Between a live heating stack and the unearthed aluminium profile round it, this part is the only insulation at 230 V, and it must let 50 W through each flat face over 1080 mm². The stack is 21.8 mm wide and 3.1 mm thick; measured from mid length, its live metal ends at 44 mm above and 48 mm below, soft plugs follow on both sides, pressed to 23 by 3.1 mm with rounded edges, and the profile's pocket, pressed shut on the sleeve, ends at ±55 mm. The stones inside reach 190 °C, condensation can occur outside, and 30,000 are needed a year.

Insulation and heat flow ask for opposite thicknesses. Four turns of 0.05 mm heat-conducting polyimide film give 0.2 mm, and no single flaw goes through all the layers. At 0.45 W/mK the drop is 50 × 0.0002 / (0.45 × 0.00108) = 21 K, which the heater can afford. Polyimide also bears 190 °C.

The film is wound directly on the stack and its plugs, so it follows their size and needs no clearance for sliding in.

It is 113 mm long and stands 1.5 mm out of the pocket at each end. From the nearest live edge the surface path is 8.5 mm to the sleeve's end and 1.5 mm back to the metal, 10 mm in all. Each piece is to be tested at 3 kV after pressing.

The part in CadQuery (millimetres):

```python
"""Insulating sleeve."""

import cadquery as cq

HEATER_LONG = 110
STONE_T = 2.5
FOIL_T = 0.3
FILM = 0.2
BORE_W, BORE_T, SLEEVE_LONG = 23, STONE_T + 2 * FOIL_T, HEATER_LONG + 3

# Four turns of 0.05 film, wound on the stack and its plugs: the reinforced insulation of class II. It stands out of the pocket
result = (
    cq.Workplane("XY")
    .slot2D(BORE_W + 2 * FILM, BORE_T + 2 * FILM)
    .slot2D(BORE_W, BORE_T)
    .extrude(SLEEVE_LONG / 2, both=True)
)
```
